Four long bolts hold the spindle pedestal of a spin washer on two hollow steel beams. Each bolt needs something inside the beam that takes its clamping force.

- The beam is a rectangular tube, 50 mm wide and 100 mm deep, with 4 mm walls. It is welded work, and its holes can be cut to suit.
- The pedestal's foot, 15 mm thick and tapped M12, lies flat on top of the beam.
- The bolt is an M12 × 130, put in from below with a washer 24 mm across and 2.5 mm thick.
- Clamping force: 25 kN.
- The washer must sit square, and the foot needs its full depth of thread.
- Water may run down the beam.
- Yearly need: 120, four for each machine.

Tightened to 25 kN, the bolt would pull the beam's 4 mm walls together. A sleeve through both walls carries that force straight from the washer to the pedestal's foot.

It is a length of 304 tube, 20 mm outside and 14 inside, sawn and welded into the beam. Its section is π/4 × (20² − 14²) = 160 mm², so the stress is 25,000/160 = 156 MPa, below the yield of about 200. The bore leaves the bolt 1 mm all round, which helps four bolts find their threads.

The sleeve is 110 mm long. Its upper end is flush with the beam, and the weld there is ground flush too, so the foot lies flat. Its lower end stands out by 10 mm, because the 24 mm washer is wider than the sleeve and would otherwise sit on the weld. The bolt still reaches 130 − 2.5 − 110 = 17.5 mm past the sleeve, right through the 15 mm foot.

The part in FreeCAD (millimetres):

```python
"""Beam sleeve."""

import FreeCAD as App
import Part
from FreeCAD import Vector

BEAM = (50, 100, 4)
DEEP = BEAM[1]
BEAM_SLEEVE_D = 20
BEAM_SLEEVE_WALL = 3
BEAM_SLEEVE_L = DEEP + 10


def round_bar(d, zs):
    return Part.makeCylinder(d / 2, zs[1] - zs[0], Vector(0, 0, zs[0]))


def ring(outside, inside, zs):
    return round_bar(outside, zs).cut(round_bar(inside, zs))


def make_beam_sleeve():
    # keeps the bolt from crushing the beam, and its washer clear of the weld
    return ring(BEAM_SLEEVE_D, BEAM_SLEEVE_D - 2 * BEAM_SLEEVE_WALL, (-BEAM_SLEEVE_L, 0))


result = make_beam_sleeve()
Part.show(result)
```
